The top of a slide-in battery case for a 29 g quadcopter; it also carries the whole module in the aircraft.

- Datum: floor under the aircraft's centre, x to the tail, z up, mm.
- Rails in the aircraft: tops at z 16.25, inner edges at y ±9.45. They come in three lengths a side, x -3 to 3, 8 to 14 and 17.8 to 21, each with its rear end chamfered 0.7 on top and inward. The groove above them ends at y ±10.15 and z 17.5. Entry is from the rear, by feel.
- The ABS tray below is joined for good. It meets the lid at z 14.2 along the front, along the sides back to x -3.1 and then on three ribs a side, at x 3, 9.5 and 16, and at z 16.35 at the rear, x 21.4 to 22.4. Its front wall is open at y ±2.8 for the hook, and from there to y 8.15 it stands only to z 12.45, under the socket. From x 21.2 its rear corners rise beside the lid, outside y ±9.4.
- A socket, 5 x 2.8, crosses the front wall at x -10.8, y 5.6, z 13.9. Its two flanges stand 1.2 apart and must pass plugging forces to the case.
- The tray's sprung hook, top at z 10.9, needs 0.6 of lift to release. Stop it at about 1.0.
- The cell, 16 wide, hangs from the underside.
- 200,000 a year.

ABS, because the lid is welded by ultrasound to a tray of the same plastic.

The plate is 1.0 mm thick, from z 16.35 to 17.35, which leaves 0.1 mm over the rails and 0.15 mm under the groove's roof. Its edges reach y ±10.0 and so overlap each rail by 0.55 mm. The front corners are cut back 0.7 mm to find the rails.

A skirt 1.1 mm thick at the plate drops to z 14.2 to meet the tray. At the front it becomes a wall with a window for the socket. The wall fits between the socket's flanges with 0.12 mm to spare at the window's head, so plugging loads go into the case and not into solder joints. Beside the window, a tab reaches down to z 11.9 and stops the hook after 1.0 mm, which limits how far the user can bend its spring.

The underside stays flat for the cell. The mould has a plain parting under the plate. From there the tab runs 4.5 mm deep into the steel, where upright faces would drag as the lid comes out. So each side of skirt, tab and window has 0.5° of draft, from full size at its top and with the plastic thinning downward; that leaves the tab 1.02 mm thick at its foot.

The model, in CadQuery:

```python
"""Battery lid."""

import math
import cadquery as cq

BELLY = 8
PACK_REAR = 21.8
PACK_SLANT = 4
PACK_STEP = 21
PACK_WALL = 1.0
LEAD_IN, LEAD_IN_L = 0.7, 1.5                                        # cut of the front corners, and length over which the plate widens behind them
LID_LOW, LID_T, LID_FRONT, LID_Y = 16.35, 1.0, -10.8, 10.0
SKIRT_Y, SKIRT_T, SKIRT_LOW = 9.3, 1.1, 14.2
DRAFT = 0.5                                                          # on each side of skirt, tab and window; the plastic thins downward, so the window widens
LID_REAR = PACK_REAR + (LID_LOW - BELLY) * math.tan(math.radians(PACK_SLANT))
LATCH_ROOT = 3
LATCH_SLIT = 0.8
LATCH_LIFT = 4.1
HOOK_W = 4
CATCH_TOP = 9.8
HOOK_TOP = CATCH_TOP + 0.1 + PACK_WALL
HOOK_STOP = HOOK_TOP + (LATCH_ROOT - LID_FRONT) * math.tan(math.radians(LATCH_LIFT))
CELL_REAR = 20.8
PLUG_Y = 5.6
PLUG_Z = 13.9
PLUG_W = 5
PLUG_H = 2.8
PLUG_FLANGE_T = 0.8
PLUG_PLAY = 0.05


def block(x0, x1, y0, y1, z0, z1):
    return cq.Workplane("XY", origin=(x0, y0, z0)).box(x1 - x0, y1 - y0, z1 - z0, centered=False)


def plan_prism(half, z0, z1, taper=0.0):
    """An outline that is symmetric about the long axis, given by its right half from front to rear, raised from z0 to z1."""
    points = [(x, -y) for x, y in half] + half[::-1]
    outline = cq.Workplane("XY", origin=(0, 0, z0)).polyline(points).close()
    if taper == 0:
        return outline.extrude(z1 - z0)
    start = outline.val()
    inset = abs(z1 - z0) * math.tan(math.radians(taper))
    end = start.offset2D(-inset, "intersection")[0].moved(cq.Location(cq.Vector(0, 0, z1 - z0)))
    return cq.Workplane(obj=cq.Solid.makeLoft([start, end]))


def snout_plan(inset, rear):
    """The right half of the module's front, with its lead-in, from the front wall back to that x."""
    corner = LEAD_IN - inset / 2
    return [(LID_FRONT + inset, SKIRT_Y - inset - corner), (LID_FRONT + inset + corner, SKIRT_Y - inset), (rear, SKIRT_Y - inset)]


def plug_window(z0, z1):
    """It has its net width at z1 and widens toward z0."""
    half = PLUG_W / 2 + PLUG_PLAY
    return plan_prism([(LID_FRONT - 1, half), (LID_FRONT + SKIRT_T + PLUG_FLANGE_T + 0.2, half)], z1, z0, -DRAFT).translate((0, PLUG_Y, 0))


def make_battery_lid():
    """Its edges ride on the rails of the lower body; its front wall traps the socket and ends the latch's travel."""
    wing, hook_lane = LID_FRONT + 2, HOOK_W / 2 + LATCH_SLIT - 0.1
    # all that lies under the skirt's edge, except the tab
    below = (
        block(LID_FRONT - 1, LID_REAR, -LID_Y, LID_Y, BELLY, SKIRT_LOW)
        .cut(plan_prism([(LID_FRONT - 2, hook_lane), (wing, hook_lane)], LID_LOW, 0, DRAFT))
        .cut(block(LID_FRONT - 2, wing, 0, PLUG_Y, PLUG_Z - PLUG_H / 2, LID_LOW))
    )
    plate = (
        plan_prism([*snout_plan(0, wing), (wing + LEAD_IN_L, LID_Y), (PACK_STEP, LID_Y), (PACK_STEP, SKIRT_Y), (LID_REAR, SKIRT_Y)], LID_LOW, LID_LOW + LID_T)
        .faces(">Z").edges("<X").chamfer(0.4)
    )
    # skirt and tab are drawn as one wall, so that their drafted faces run on
    return (
        plate
        .union(plan_prism(snout_plan(0, CELL_REAR), LID_LOW, HOOK_STOP, DRAFT))
        .cut(plan_prism(snout_plan(SKIRT_T, LID_REAR), LID_LOW, HOOK_STOP, -DRAFT))
        .cut(below)
        .cut(plug_window(0, PLUG_Z + PLUG_H / 2 + PLUG_PLAY))
    )


result = make_battery_lid()
```
